This part takes the thrust of a rodless piston and passes it to the slide beside it.

- Datums: the slide's side face (x outward), its underside (z up), and mid-length.
- The piston's lug is 56 mm long, from x = -3.5 to 4.9 and z = -18 to -12. Only lengthwise force may pass; the piston must float otherwise.
- The slide is 9 mm thick. It has half-round notches for 4 mm dowels in its side face, 28.5 mm either side of the middle, and M4 threads at z = 4, 42.5 mm either side.
- A 12 mm band runs underneath. Its outer face rises to 29.7 mm from the bore's axis, which lies at x = -19.5, z = -39.5; the band faces 30° above x.
- The guide's blocks stand under the slide, out to x = -5. The barrel's flat face beside the band lies 23.2 mm from the bore's axis and ends at z = -17.5; the barrel's side lies at x = 9, up to z = -35.5. The housing must clear them all.
- At each end sit a scraper, 3 mm thick with a 6 mm round lobe 32.3 mm from that axis, and a 5 mm stop plate on two M3 screws, at x = 3, z = 3 and at x = 15, z = -15.5. Over both plates the length is 131 mm.
- Load: 2.4 kN lengthwise, reversed every stroke.
- 3,000 a year.

Nearly everything here runs lengthwise: the tunnel over the band, the step that fits the slide, the outer skin. So it is a 121 mm length of 6063-T6 extrusion, milled and anodised, with two hollow cores to save metal.

The lug lies in a milled pocket 56.1 mm long. That leaves 0.1 mm of play along the stroke and 0.2 mm outward. Upward there is 0.5 mm while the lug stands midway, but none under thrust: its square end then lies against the pocket's end, with its top edge just where the 2.5 mm corner begins. So as drawn the piston can't float upward under thrust. The pocket's top must go up by 0.5 mm, to z = -9; this gives 0.5 mm under thrust too, and leaves 1.5 mm of metal below the dowels' holes. Then thrust passes and the guide's loads don't reach the piston.

A ledge reaches 4.5 mm under the slide. Two 4 × 12 dowels are pressed into it and stand half in the slide's notches. In the ledge they bear on 2 × 4 × 6 mm: 2.4 kN gives 50 MPa on average. But the slide pushes them 3 mm above the ledge; held by the ledge alone they would tip and press its edge with 350 MPa, too much for 6063-T6. The housing's half-round notches above the ledge, 0.02 mm clear, back them: even if these took all the thrust, on 2 × 2 × 6 mm, it would be 100 MPa, against a yield of 170 MPa. Beside each hole 2.5 mm of wall remains. Two M4 screws from the side draw the housing up and keep it from tilting: the thrust acts 18 mm below the dowels' hold in the slide, which makes 43 N·m, or 430 N across one screw with the ledge bearing at the other end. An 8.8 screw tightened to 3 N·m clamps with about 4 kN and holds 600 N at a friction of 0.15, so they need their full torque. Round 8 mm counterbores for their heads would break 0.5 mm through the top face and leave edges of only 29° there. So each is milled on upward as an open slot, 8 mm wide: its edges at the top face stand square, and are chamfered by 0.3 mm before anodising.

The tunnel's roof lies 30.4 mm from the bore's axis, 0.7 mm over the raised band. Each end has a 6.2 mm hole, 3.1 deep, that opens into the tunnel and holds the scraper's lobe.

The model below doesn't have one of these changes yet: its pocket's top is still to be raised.

CAD program (build123d, mm):

```python
"""Coupling housing. X points outward, Y up and Z lengthwise from mid-length; the slide's side face lies at X = 58, its underside at Y = 69.5."""

from collections import namedtuple
from math import cos, radians, sin, tan
from build123d import *

Thread = namedtuple("Thread", "d pitch core")
M3 = Thread(3, 0.5, 2.5)
DRILL_POINT = 140
FLAT = 180
PIN_PRESS = 0.03
BORE_AT, SLOT_ANGLE = (38.5, 30), 30
BLOCK_TOP = 69.5
SLIDE_L = 131
STRIP_X = 58
M4_HOLE = 4.5
M4_SINK = 8
KEY_MOUTH, KEY_PITCH = 6, 57
KEY_D, KEY_L, KEY_BOTTOM = 4, 12, 63.5  # the thrust dowels lie under these mouths, half in the slide and half in the housing
KEY_TOP = KEY_BOTTOM + KEY_L
TIE_PITCH = 85
TIE_UP = 73.5
TIE_SINK = 5.5
TIE_BREAK = 0.3  # chamfer where the counterbores run out through the top face
STOP_PLATE_T = 5
STOP_PLATE_SCREWS = [(61, 72.5), (73, 54)]
STOP_PLATE_THREAD = 8
HOUSING_L, HOUSING_LEFT, HOUSING_RIGHT, HOUSING_TOP, HOUSING_BOTTOM, HOUSING_STEP = SLIDE_L - 2 * STOP_PLATE_T, 53.5, 77.5, 77, 31.5, 35.8
TUNNEL_U, TUNNEL_V, TUNNEL_TOP = 30.4, -6.9, 51
LUG_POCKET_X, LUG_POCKET_UP, LUG_POCKET_R, LUG_PLAY = 63.1, (44.5, 60), 2.5, 0.1
HOUSING_VOIDS = [
    [(65, 57.2, 1.5), (75.3, 57.2, 1.5), (75.3, 68, 1.5), (65, 68, 1.5)],
    [(72, 38.5, 1.2), (75.3, 38.5, 1.2), (75.3, 49.5, 1.2), (72, 49.5, 1.2)],
]
SCRAPER_T, LOBE_U, LOBE_D, LOBE_PLAY = 3, 32.3, 6, 0.2
RIB_L = 56


def at_slot(u, v):
    """The place in the section of a point given about the bore."""
    a = radians(SLOT_ANGLE)
    return (BORE_AT[0] + u * cos(a) - v * sin(a), BORE_AT[1] + u * sin(a) + v * cos(a))


def at_height(u, y):
    """Where the plane u, square to the slot, reaches the height y."""
    return at_slot(u, (y - at_slot(u, 0)[1]) / cos(radians(SLOT_ANGLE)))


def upward(face):
    return face if face.normal_at().Z > 0 else -face


def outline(corners):
    """A face from corners (x, y) or (x, y, radius)."""
    with BuildSketch(mode=Mode.PRIVATE) as sketch:
        with BuildLine():
            Polyline(*[c[:2] for c in corners], close=True)
        make_face()
        for x, y, r in (c for c in corners if len(c) > 2):
            fillet(sketch.vertices().sort_by_distance((x, y, 0))[0], r)
    return upward(sketch.sketch.face())


def turned(profile):
    """A body of revolution about Z from corners (radius, z)."""
    with BuildPart(mode=Mode.PRIVATE) as body:
        revolve(Plane.XZ * outline(profile), Axis.Z)
    return body.part


def bore(places, *steps, lead=0.0, point=DRILL_POINT):
    """Cuts a stepped hole down the -Z of each place. steps: (diameter, depth); the last ends in a drill's point of that angle."""
    profile, top = [(0, 0.5), (steps[0][0] / 2 + lead, 0.5), (steps[0][0] / 2 + lead, 0)], lead
    for d, depth in steps:
        profile += [(d / 2, -top)] * (top > 0) + [(d / 2, -depth)]
        top = depth
    tool = turned(profile + [(0, -top - round(steps[-1][0] / 2 / tan(radians(point / 2)), 6))])
    add([place * tool for place in places], mode=Mode.SUBTRACT)


def tapped(thread, depth):
    """The steps of a blind tapped hole, with room under the tap."""
    return (thread.d, depth), (thread.core, round(depth + 1.5 * thread.pitch + 0.1, 2))


def facing(direction, *points):
    """Places whose +Z points along direction."""
    return [Plane(origin=p, z_dir=direction).location for p in points]


def up(z, points):
    return facing((0, 0, 1), *[(x, y, z) for x, y in points])


def down(z, points):
    return facing((0, 0, -1), *[(x, y, z) for x, y in points])


KEY_PLACES, KEY_NOTCH = [(STRIP_X, s * KEY_PITCH / 2) for s in (-1, 1)], KEY_D + 0.04
HOUSING_SKIN = [(71, HOUSING_STEP, 1.2), (71.5, HOUSING_BOTTOM, 0.6), (76.6, HOUSING_BOTTOM, 1), (HOUSING_RIGHT, 35, 8), (HOUSING_RIGHT, 71.5, 10), (76.3, HOUSING_TOP, 1)]


def housing_section():
    corner = at_slot(TUNNEL_U, TUNNEL_V)
    with BuildSketch(mode=Mode.PRIVATE) as section:
        add(outline([*HOUSING_SKIN, (STRIP_X, HOUSING_TOP, 0.4), (STRIP_X, BLOCK_TOP), (HOUSING_LEFT, BLOCK_TOP, 0.4), (HOUSING_LEFT, TUNNEL_TOP + 1.4, 0.5), (HOUSING_LEFT + 0.8, TUNNEL_TOP, 0.5),
                     (*at_height(TUNNEL_U, TUNNEL_TOP), 0.5), (*corner, 0.5), (corner[0], HOUSING_STEP, 0.5)]))
        for void in HOUSING_VOIDS:
            add(outline(void), mode=Mode.SUBTRACT)
    return section.sketch.face()


ends = (up, HOUSING_L / 2), (down, -HOUSING_L / 2)
with BuildPart() as housing:
    extrude(housing_section(), HOUSING_L / 2, both=True)
    with BuildSketch(Plane.YZ.offset(LUG_POCKET_X)):
        with Locations((sum(LUG_POCKET_UP) / 2, 0)):
            RectangleRounded(LUG_POCKET_UP[1] - LUG_POCKET_UP[0], RIB_L + LUG_PLAY, LUG_POCKET_R)
    extrude(amount=HOUSING_LEFT - 1 - LUG_POCKET_X, mode=Mode.SUBTRACT)
    bore(facing((0, 1, 0), *[(x, HOUSING_TOP, z) for x, z in KEY_PLACES]),
         (KEY_MOUTH, HOUSING_TOP - KEY_TOP), (KEY_NOTCH, HOUSING_TOP - BLOCK_TOP), (KEY_D - PIN_PRESS, HOUSING_TOP - KEY_BOTTOM + 0.8))
    bore(facing((1, 0, 0), *[(HOUSING_RIGHT, TIE_UP, s * TIE_PITCH / 2) for s in (-1, 1)]), (M4_HOLE, HOUSING_RIGHT - STRIP_X + 0.5), point=FLAT)
    with BuildSketch(Plane.YZ.offset(HOUSING_RIGHT - TIE_SINK)):  # counterbores, open upward so that no thin edges stand over them
        with Locations(*[(TIE_UP + M4_SINK / 2, s * TIE_PITCH / 2) for s in (-1, 1)]):
            SlotCenterToCenter(M4_SINK, M4_SINK)
    extrude(amount=TIE_SINK + 1, mode=Mode.SUBTRACT)
    wide = M4_SINK + 2 * TIE_BREAK + 1  # the chamfering tool, 0.5 above the top face
    with Locations(*[(HOUSING_RIGHT - TIE_SINK - TIE_BREAK - 0.5, HOUSING_TOP, s * TIE_PITCH / 2) for s in (-1, 1)]):
        Wedge(10, 1, wide, 1, 1, 10, wide - 1, rotation=(180, 0, 0), align=(Align.MIN, Align.CENTER, Align.CENTER), mode=Mode.SUBTRACT)
    for end, z in ends:
        bore(end(z, STOP_PLATE_SCREWS), *tapped(M3, STOP_PLATE_THREAD))
        bore(end(z, [at_slot(LOBE_U, 0)]), (LOBE_D + LOBE_PLAY, SCRAPER_T + LOBE_PLAY / 2), point=FLAT)

result = housing.part
```
